End caps close a drive's trough and hold its domed sheet cover, 960 a year. Taking the middle of the trough's underside at its end face as datum, the trough is 212 mm wide and 70 mm high, with M5 threads at x = ±100, 25 and 60 mm up; the 2 mm cover runs 11.5 mm past the end, its middle line 115 mm up as far as x = ±55 and then falling to 103 mm at ±88, with the bends at ±55 rounded to a 150 mm inside radius, and M4 × 8 screws come down through it at x = ±18, 6 mm out. A table passes 128 mm above the datum, a cable tray stands 115 mm to one side, and hands and parts may knock the cap.

The cap must close a tall opening, carry the cover's end and hide its cut edge. I mill it from 6061-T6, 220 × 118 × 20 mm, and anodise it black. It clears the table by 10 mm and the tray by 5 mm.

A rebate 12 mm deep follows the underside of the cover, which enters by 11.5 mm. The 8 mm lip left in front stands 2 mm above the sheet at the crown, so no sharp edge shows. Two M4 threads in the rebate hold the cover.

Behind the face, a pocket 176 mm wide and 15 mm deep removes weight and leaves a 5 mm wall. Its 12 mm corners suit a stout cutter. The sides stay solid for M5 × 25 screws, which go 11 mm into the trough with their heads sunk 1 mm.

The model, in CadQuery:

```python
"""Trough cap. The origin is the brief's datum; x runs across, y up and z out of the trough's end, so DOWN points into the trough and FRONT points down."""

import cadquery as cq

PITCH = {3: 0.5, 4: 0.7, 5: 0.8, 6: 1, 8: 1.25, 10: 1.5, 16: 2}
CLEARANCE = {3: 3.4, 4: 4.5, 5: 5.5, 6: 6.6, 8: 9}
COUNTERBORE = {3: 6.5, 4: 8.2, 5: 9.5, 6: 11, 8: 14.5}

CAP_HALF, CAP_H, CAP_T, CAP_REBATE = 110, 118, 20, 12
CAP_SCREWS = [(x, y) for x in (-100, 100) for y in (25, 60)]  # M5 x 25
CROWN, CROWN_R, CROWN_T = [(-88, 103), (-55, 115), (55, 115), (88, 103)], 150, 2
CROWN_SCREWS = [(-18, 0), (18, 0)]  # M4 x 8


def both_sides(points):
    """A closed outline from the points on its right half."""
    return points + [(-x, y) for x, y in reversed(points)] + points[:1]


(_, edge), (shoulder, crown) = CROWN[-1], CROWN[-2]
slope = (crown - edge) / (CROWN[-1][0] - shoulder)
under = crown - CROWN_T / 2

outline = (
    cq.Sketch()
    .polygon(both_sides([(CAP_HALF, 0), (CAP_HALF, 79), (94, 105), (shoulder, CAP_H)]))
    .vertices(">>Y[-3]")
    .fillet(40)
    .reset()
    .vertices(">>Y[-2]")
    .fillet(20)
    .reset()
    .vertices(">Y")
    .fillet(CROWN_R)
    .reset()
)
rebate = (
    cq.Sketch()
    .polygon(
        both_sides(
            [
                (shoulder - 0.3, under),
                (CAP_HALF + 5, under - slope * (CAP_HALF + 5.3 - shoulder)),
                (CAP_HALF + 5, CAP_H + 5),
            ]
        )
    )
    .vertices(">>Y[-2]")
    .fillet(CROWN_R)
    .reset()
)

# hollow on the inside
hollow = (
    cq.Workplane("XY", origin=(0, 52.5, 0))
    .box(176, 85, CAP_T - 5, centered=(True, True, False))
    .edges("|Z")
    .fillet(12)
)

cap = (
    cq.Workplane("XY")
    .placeSketch(outline)
    .extrude(CAP_T)
    .cut(cq.Workplane("XY").placeSketch(rebate).extrude(CAP_REBATE))
    .cut(hollow)
)

# Clearance holes, counterbored over the heads
cap = (
    cap.copyWorkplane(cq.Workplane("XY", origin=(0, 0, CAP_T)))
    .pushPoints(CAP_SCREWS)
    .cboreHole(CLEARANCE[5], COUNTERBORE[5], 6)
)

# Tapped holes: two pitches past the screw's tip and drilled two more
crown_face = cq.Workplane("XZ", origin=(0, crown + CROWN_T / 2, CAP_REBATE / 2))
cap = (
    cap.copyWorkplane(crown_face)
    .pushPoints(CROWN_SCREWS)
    .circle(4 / 2)
    .cutBlind(8 + 2 * PITCH[4])
    .copyWorkplane(crown_face)
    .pushPoints(CROWN_SCREWS)
    .circle(round(4 - PITCH[4], 1) / 2)
    .cutBlind(8 + 4 * PITCH[4])
)

result = cap
```
